- Carries and insulates one phase of a 40.5 kV indoor circuit breaker on an earthed steel deck. Datum: deck surface and pole axis. Poles stand 280 mm apart.
- It encloses a cushioned vacuum interrupter, 122 mm across, from 468 to 762 mm up, and copper terminals at 383 to 438 mm and 772 to 837 mm, each with a conductor, 45 mm across, that runs rearward to its arm.
- Sleeved arms, 49 mm across, join rearward at 410 and 810 mm up, 150 mm from the axis. They need side support in a short circuit.
- Below the lower terminal, a pull rod and a flexible link need a clear 148 mm, open to the deck. Deck and cup guide, in which the rod's spring cup slides, shut it against dust.
- Four M12 screws at 160 × 170 mm hold it.
- Short-circuit moment at the deck: 2.9 kN m.
- Creepage from live metal to earth: 810 mm.
- 1800 a year.

Epoxy is gelled under pressure round interrupter, terminals and threaded inserts, so insulation and structure are one piece without air gaps.

- **Upper column:** 154 mm across, which leaves 16 mm of resin round the cushion.
- **Lower column:** 188 mm, hollow. One solid core strips downward, so the bore is plain and widens by 1 degree a side, from 158 mm at the top to 171 mm at the deck.
- **Strength:** the column's wall is thinnest just above the foot, 9 mm. There 2.9 kN m on a section modulus of 217,000 mm³ gives 13 MPa.
- **Outside creepage:** twelve sheds stand out 25 mm and add about 43 mm each. With 314 mm of column that makes 830 mm, before foot and neck are counted.
- **Inside creepage:** missed. The plain bore has only about 390 mm, the price of the solid core; a dielectric test must show whether the closed bore is enough.
- **Arm sockets:** 49.5 mm, so the sleeves lean on resin after 0.25 mm.

The part in build123d (millimetres):

```python
"""Pole body, centred on the pole's axis. Z counts from the floor: the deck's surface lies at z = 705."""

import math
from collections import namedtuple
from build123d import *

def grid(us, vs):
    return [(u, v) for u in us for v in vs]


def both(size):
    return (-size, size)


ZERO = (0, 0)
RIGHT = (1, 0, 0)
LEFT = (-1, 0, 0)
REAR = (0, 1, 0)
UP = (0, 0, 1)
Cup = namedtuple("Cup", "hole outside height wall radius")
CASE_TOP = 705
ARM_LOW, ARM_SPACING = 1115, 400
ARM_Z = (ARM_LOW, ARM_LOW + ARM_SPACING)
FOOT_W, FOOT_L, FOOT_H, FOOT_BOLTS = 200, 210, 43, grid(both(80), both(85))
SHED_PITCH = 24
LOWER_R, LOWER_SHED_R, LOWER_SHED_Z, LOWER_SHEDS = 94, 119, 775, 12
UPPER_R, UPPER_SHED_R, UPPER_SHED_Z, UPPER_SHEDS = 77, 100, 1227, 10
BORE_R, BORE_FILLET, CORE_DRAFT = 79, 4, 1  # at the top; deck and cup guide shut the bore against dust
WAIST_Z, SHOULDER_Z, SHOULDER_R = 1200, 1524, 71
ELBOW_Y, ELBOW_Z, ELBOW_R = -2, 1543, 55  # the ball in which the head turns rearward
BOSS_R, BOSS_STEP, BOSS_END, NECK_R, BOSS_RISE = 53, (138, 145), (200, 212), 32, 18  # the upper barrel rises from its step to the elbow
TERMINAL_END, CONDUCTOR_END, CONDUCTOR_D = (75, 40), 150, 45  # from the pole's axis
TERMINAL_W = 65
TERMINAL_Z = ((1088, 1143), (1477, 1542))
TERMINAL_EDGE = 3
BOTTLE_Z = (1175, 1465)
CERAMIC_D = 116
CAP_H = 19
CAP_T = 2
CAP_D = 111
CUSHION_D, CUSHION_LIP = 122, 2
STEM_COLLAR = 50
STEM_HOLE = 46
CAP_HOLE = 42
END_CAP = Cup(CAP_HOLE, CAP_D, CAP_H, CAP_T, 5)
CUT = Mode.SUBTRACT
PLANES = {"X": Plane.YZ, "Y": Plane.XZ, "Z": Plane.XY}
WAYS = {"X": Vector(RIGHT), "Y": Vector(REAR), "Z": Vector(UP)}


def outline(*corners):
    """A sketch through corners (u, v) or (u, v, radius)."""
    points = [c[:2] for c in corners]
    if sum(a[0] * b[1] - b[0] * a[1] for a, b in zip(points, points[1:] + points[:1])) < 0:
        points.reverse()
    with BuildSketch() as sketch:
        Polygon(*points, align=None)
        for u, v, radius in (c for c in corners if len(c) == 3):
            fillet(sketch.vertices().sort_by_distance((u, v, 0))[0], radius)
    return sketch.sketch


def panel(u0, u1, v0, v1, radius=0):
    with BuildSketch() as sketch:
        with Locations(((u0 + u1) / 2, (v0 + v1) / 2)):
            RectangleRounded(u1 - u0, v1 - v0, radius) if radius else Rectangle(u1 - u0, v1 - v0)
    return sketch.sketch


def window(centre, width, height, radius=0):
    return panel(centre[0] - width / 2, centre[0] + width / 2, centre[1] - height / 2, centre[1] + height / 2, radius)


def prism(axis, start, end, sketch, mode=Mode.ADD):
    """Extrudes a sketch along X (drawn in y, z), Y (x, z) or Z (x, y)."""
    extrude(Pos(WAYS[axis] * start) * (PLANES[axis] * sketch), amount=end - start, dir=WAYS[axis], mode=mode)


def rounds(axis, start, end, diameter, centres=(ZERO,), mode=Mode.ADD):
    with BuildSketch() as sketch:
        with Locations(*centres):
            Circle(diameter / 2)
    prism(axis, start, end, sketch.sketch, mode)


def holes(axis, start, end, diameter, centres=(ZERO,)):
    rounds(axis, start, end, diameter, centres, CUT)


def turned(*profile, axis="Z", height=0, mode=Mode.ADD):
    """Revolves a profile of (radius, along) about Z, or about a line along Y at that height."""
    if axis == "Z":
        revolve(Plane.XZ * outline(*profile), Axis.Z, mode=mode)
    else:
        revolve(Plane.XY.offset(height) * outline(*profile), Axis((0, 0, height), REAR), mode=mode)


def stepped(start, *steps, edge=0.5):
    """A shaft along Z from start, in steps of (diameter, end); its ends are chamfered, and a slight step slopes to lead a seat in."""
    profile, z = [], start
    for diameter, end in steps:
        rise = diameter / 2 - profile[-1][0] if profile else 0
        if -0.4 < rise < 0:
            profile[-1] = (profile[-1][0], z - 1)
        profile += [(diameter / 2, z + (0 < rise < 0.4)), (diameter / 2, end)]
        z = end
    first, last = profile[0][0], profile[-1][0]
    turned((0, start), (first - edge, start), (first, start + edge), *profile[1:-1], (last, z - edge), (last - edge, z), (0, z))


def make_cushion():
    (low, high), cap, ceramic, skin, lip = BOTTLE_Z, CAP_D / 2, CERAMIC_D / 2, CUSHION_D / 2, CUSHION_LIP
    corner = END_CAP.radius + CAP_T
    mouth = cap - corner - 3
    with BuildPart() as cushion:
        turned((mouth, low), (mouth, low - lip), (skin, low - lip, 10), (skin, high + lip, 10), (mouth, high + lip), (mouth, high),
               (cap, high, corner), (cap, high - CAP_H), (ceramic, high - CAP_H), (ceramic, low + CAP_H), (cap, low + CAP_H), (cap, low, corner))
    return cushion.part


def terminal_block(low, high, end):
    half = TERMINAL_W / 2
    with BuildPart() as block:
        prism("Z", low, high, outline((-half, -half, 30), (half, -half, 30), (half, end, 8), (-half, end, 8)))
        fillet(block.edges().filter_by(Plane.XY), TERMINAL_EDGE)
    return block.part


def make_foot_insert():
    with BuildPart() as insert:
        stepped(0, (22, 10), (18, 16), (22, 32))
        holes("Z", 0, 24, 12)
    return insert.part


def sheds(core, tip, first, count, pitch=SHED_PITCH, root=5, edge=2.5):
    return [p for z in range(first, first + count * pitch, pitch) for p in ((core, z - root), (tip, z - edge, edge), (tip, z + edge, edge), (core, z + root))]


def pole_head():
    """A short neck on the column's shoulder, a ball, and a barrel that runs rearward from it."""
    run, fall = BOSS_STEP[1] - ELBOW_Y, ELBOW_Z - ARM_Z[1] - BOSS_RISE
    dip = math.degrees(math.atan2(fall, run))
    with BuildSketch() as half:
        Circle(ELBOW_R)
        split(bisect_by=Plane.XZ)
    with BuildPart() as barrel:
        turned((0, 0), (ELBOW_R, 0), (ELBOW_R, run, 12), (0, run), axis="Y")
    with BuildPart() as head:
        rounds("Z", SHOULDER_Z - ELBOW_Z - 10, 0, 2 * ELBOW_R)
        revolve(half.sketch, Axis((0, 0, 0), LEFT), 90 + dip)
        add(barrel.part, rotation=(-dip, 0, 0))
    return Pos(0, ELBOW_Y, ELBOW_Z) * head.part


foot_top, insert = CASE_TOP + FOOT_H, make_foot_insert()
roof, slope = TERMINAL_Z[0][0], math.tan(math.radians(CORE_DRAFT))
with BuildPart() as pole:
    prism("Z", CASE_TOP, foot_top, window(ZERO, FOOT_W, FOOT_L, 14))
    fillet(pole.edges().group_by(Axis.Z)[-1], 4)
    rounds("X", *both(FOOT_W / 2 + 1), 12, [(-20, CASE_TOP + 16)])  # the stubs of the gates
    turned((0, foot_top), (LOWER_R, foot_top), *sheds(LOWER_R, LOWER_SHED_R, LOWER_SHED_Z, LOWER_SHEDS), (LOWER_R, WAIST_Z, 8), (UPPER_R, WAIST_Z),
           *sheds(UPPER_R, UPPER_SHED_R, UPPER_SHED_Z, UPPER_SHEDS), (SHOULDER_R, SHOULDER_Z, 13), (0, SHOULDER_Z))
    turned((0, 0), (BOSS_R + 2, 0), (BOSS_R, BOSS_STEP[0], 10), (0, BOSS_STEP[0]), axis="Y", height=ARM_Z[0])
    add(pole_head())
    for z, end in zip(ARM_Z, BOSS_END):
        turned((0, LOWER_R), (NECK_R + 2, LOWER_R), (NECK_R, end, 4), (0, end), axis="Y", height=z)
    turned((0, CASE_TOP), (BORE_R + slope * (roof - CASE_TOP), CASE_TOP), (BORE_R, roof, BORE_FILLET), (STEM_HOLE / 2, roof), (STEM_HOLE / 2, BOTTLE_Z[0]), (CAP_D / 2, BOTTLE_Z[0]),
           (CERAMIC_D / 2 + 1, BOTTLE_Z[0] + 10), (CERAMIC_D / 2 + 1, BOTTLE_Z[1] - 10), (CAP_D / 2, BOTTLE_Z[1]), (STEM_COLLAR / 2, BOTTLE_Z[1]),
           (STEM_COLLAR / 2, TERMINAL_Z[1][0]), (0, TERMINAL_Z[1][0]), mode=CUT)
    add(make_cushion(), mode=CUT)
    for z, heights, start, end in zip(ARM_Z, TERMINAL_Z, TERMINAL_END, BOSS_END):
        add(terminal_block(*heights, start), mode=CUT)
        holes("Y", start, CONDUCTOR_END, CONDUCTOR_D, [(0, z)])
        holes("Y", CONDUCTOR_END, end, 49.5, [(0, z)])  # backs the arm's sleeve in a short circuit
    with Locations(*[(u, v, CASE_TOP) for u, v in FOOT_BOLTS]):
        add(insert, mode=CUT)
    holes("Z", CASE_TOP, CASE_TOP + 25, 13, FOOT_BOLTS)

result = pole.part
```
